- Job: clamp a round plug onto a canister's neck by hand, and turn freely while the plug and its lines stand still.
- Datum: top face of the plug's flange, on the axis, z up.
- Plug: flange 49.5 mm across below z = 0; journal 42 mm from 0 to 4.3; above that a snap bead of 43.4 mm with a ramp on top. The ring goes on from above and must stay on.
- Neck: S55 buttress thread, 53.2 to 53.8 mm outside, pitch 5 mm. Its rim lies at z = -7.5, or -6.7 when clamped. The canister's shoulder is 16 mm below the rim. At least 1.5 turns must engage.
- Hand torque: up to 4 N m, dry or slightly wet gloves.
- Room: 80 mm across.
- 10,000 are needed a year, for use at 5 to 60 °C.

The ring stays outside the wet area, so tough, mouldable HDPE will do. At this volume a mould with an unscrewing thread core pays.

The 4 mm top fits the 4.3 mm gap between flange and bead with 0.3 mm to spare. Its 42.6 mm hole leaves 0.3 mm a side on the journal, and the bead overlaps it by 0.4 mm a side.

The skirt reaches 22 mm below the flange's top. That is 0.7 mm short of the shoulder when clamped, and leaves at least 13.5 mm of thread beside the neck, or 2.7 turns. The bore is 54.5 mm at the thread's root. With 62 mm outside, the wall runs from 3.75 mm above the lead-in to 3.5 mm near the top, close to the top's 4 mm. At the solid ribs it is about 7 mm thick, so they cool last and may sink.

Six round ribs, 69 mm across, bring 4 N m down to 58 N a side. They also keep the moulding from turning while the thread core unscrews. Outside faces have 0.6° of draft.

CAD program (build123d, mm):

```python
"""Screw ring, z up from the skirt's open end, which lies 22 mm below the brief's datum when clamped."""

from math import radians, tan
from build123d import *

DRAFT = 0.6
PIN_TAPER = 2 * tan(radians(DRAFT))
NECK_D = 54.5
RING_D, RING_H, RING_EDGE_R, RING_CROWN, RING_FLAT_D = 62, 26, 2.5, 0.8, 45
RING_TOP, RING_HOLE, RING_INNER_R, RING_LEAD = 4, 42.6, 1, 1
RIBS, RIB_W, RIB_H, RIB_REACH, RIB_TOP_R, RIB_ROOT_R = 6, 4.8, 24.5, 34.5, 1.8, 0.8


def turned(*steps):
    """A solid round the z axis, through steps of (diameter, z)."""
    with BuildPart() as solid:
        with BuildSketch(Plane.XZ):
            Polygon((0, steps[0][1]), *[(d / 2, z) for d, z in steps], (0, steps[-1][1]), align=None)
        revolve(axis=Axis.Z)
    return solid.part


with BuildPart() as rib:
    with BuildSketch():
        with Locations((RIB_REACH - RIB_W, 0)):
            SlotOverall(2 * RIB_W, RIB_W)
    extrude(amount=RIB_H, taper=DRAFT)
    fillet(rib.edges().group_by(Axis.Z)[-1], RIB_TOP_R)
with BuildPart() as room:
    add(turned((NECK_D + 2 * RING_LEAD, 0), (NECK_D, RING_LEAD), (NECK_D, RING_H - RING_TOP)))
    fillet(room.edges().sort_by(Axis.Z)[-1], RING_INNER_R)
with BuildPart() as ring:
    skirt_h = RING_H - RING_CROWN
    add(turned((RING_D, 0), (RING_D - skirt_h * PIN_TAPER, skirt_h), (RING_FLAT_D, RING_H)))
    fillet(ring.edges().filter_by(GeomType.CIRCLE).sort_by(Axis.Z)[1], RING_EDGE_R)
    with PolarLocations(0, RIBS):
        add(rib.part)
    fillet(ring.edges(Select.NEW).filter_by(lambda edge: edge.center().Z > RING_LEAD), RIB_ROOT_R)
    add(room.part, mode=Mode.SUBTRACT)
    Hole(RING_HOLE / 2)

result = ring.part
```
